Two struts steady the mast of a greenhouse cart; this is the brief for one of them, and both are the same. We need 300 a year.

Each end is bolted with one M8 screw to the top of a 3 mm plate. Both plates lie in a single plane, which rises at 38° from the cart's handle to the mast. Within that plane the upper bolt is 742 further up the slope than the lower one, and 171 nearer to the centre line.

A snag of 200 N on the mast puts 445 N of push or pull into the strut. It stands in spray and is hosed down, and it is coated in an oven, so no water or air may stay trapped inside.

Push is the harder case, because a long strut buckles. The bolts are √(742² + 171²) = 761.5 apart. Over that length a round tube of 18 × 1.5 buckles at about 9.5 kN, against 445 N. A lighter tube would serve the load, but this one also stands up to knocks.

Since both plates lie in one plane, the ends need no brackets: they are pressed flat over 32 and pierced 9 mm, 13 from each end. Each flat is 3 thick and 27 wide. Beside the hole about 55 mm² remains, or 8 MPa, and the 3 mm step from flat to plate adds at most 48 MPa of bending.

Pressing closes the tube, so a 4 mm hole near each end, in the underside, lets out air in the oven and water afterwards. The hollow starts at 32 from the ends, and the holes are at 36, just past the flats, so no more than a drop stays. At 75 from the ends they would let out the air but not all the water: about 4 ml would stay below the lower hole and rust the strut from inside. They are drilled after pressing, against a depth stop, since the opposite wall is only 3 mm behind. The material is S235, which flattens without cracking, and the finish is powder coat.

The part in CadQuery (millimetres):

```python
"""Brace. A tube along z with both ends pressed flat."""

import math
import cadquery as cq


def cos(degrees):
    return math.cos(math.radians(degrees))


THIN = 2
SHEET = 3
CLEAR = {3: 3.4, 4: 4.5, 5: 5.5, 6: 6.6, 8: 9, 10: 11, 12: 13}  # ISO 273 clearance holes
POST_D = 20
POST_BACK = THIN + POST_D
MAST_Y = 656
BRACE_D, BRACE_WALL, BRACE_FLAT, BRACE_EYE, BRACE_SLOPE = 18, 1.5, 32, 13, 38
VENT_D, VENT_AT = 4, 36  # in the underside of each brace, just past the flats so that water drains; drilled after pressing
BRACE_FOOT_X, BRACE_HEAD_X, BRACE_HEAD_Y = 203, 32, MAST_Y - 17
LUG_HOLE = 39
BRACE_RUN = (BRACE_HEAD_Y - (POST_BACK + SHEET / 2)) / cos(BRACE_SLOPE)  # along the slope, to the upper bolts
BRACE_L = math.hypot(BRACE_RUN - LUG_HOLE, BRACE_FOOT_X - BRACE_HEAD_X) + 2 * BRACE_EYE


def section(width, height, radius, z):
    """A rounded rectangle across the tube, at height z."""
    return cq.Sketch().rect(width, height).vertices().fillet(radius).moved(cq.Location(cq.Vector(0, 0, z)))


flat_w, taper, bore = math.pi * (BRACE_D - BRACE_WALL) / 2 + BRACE_WALL, 1.2 * BRACE_D, BRACE_D - 2 * BRACE_WALL
stations = (BRACE_FLAT, BRACE_FLAT + taper, BRACE_L - BRACE_FLAT - taper, BRACE_L - BRACE_FLAT)

outer = [
    section(BRACE_D, BRACE_D, BRACE_D / 2 - 0.05, z)
    if z in stations[1:3]
    else section(2 * BRACE_WALL, flat_w, 0.2, z)
    for z in (0, *stations, BRACE_L)
]
inner = [
    section(bore, bore, bore / 2 - 0.05, z)
    if z in stations[1:3]
    else section(0.2, flat_w - 2 * BRACE_WALL, 0.05, z)
    for z in stations
]
eyes = (
    cq.Workplane("YZ")
    .pushPoints([(0, BRACE_EYE), (0, BRACE_L - BRACE_EYE)])
    .circle(CLEAR[8] / 2)
    .extrude(BRACE_D, both=True)
)
vents = (
    cq.Workplane("YZ")
    .pushPoints([(0, VENT_AT), (0, BRACE_L - VENT_AT)])
    .circle(VENT_D / 2)
    .extrude(-BRACE_D)
)
brace = (
    cq.Workplane("XY")
    .placeSketch(*outer)
    .loft(ruled=True)
    .cut(cq.Workplane("XY").placeSketch(*inner).loft(ruled=True))
    .cut(eyes)
    .cut(vents)
)

result = brace
```
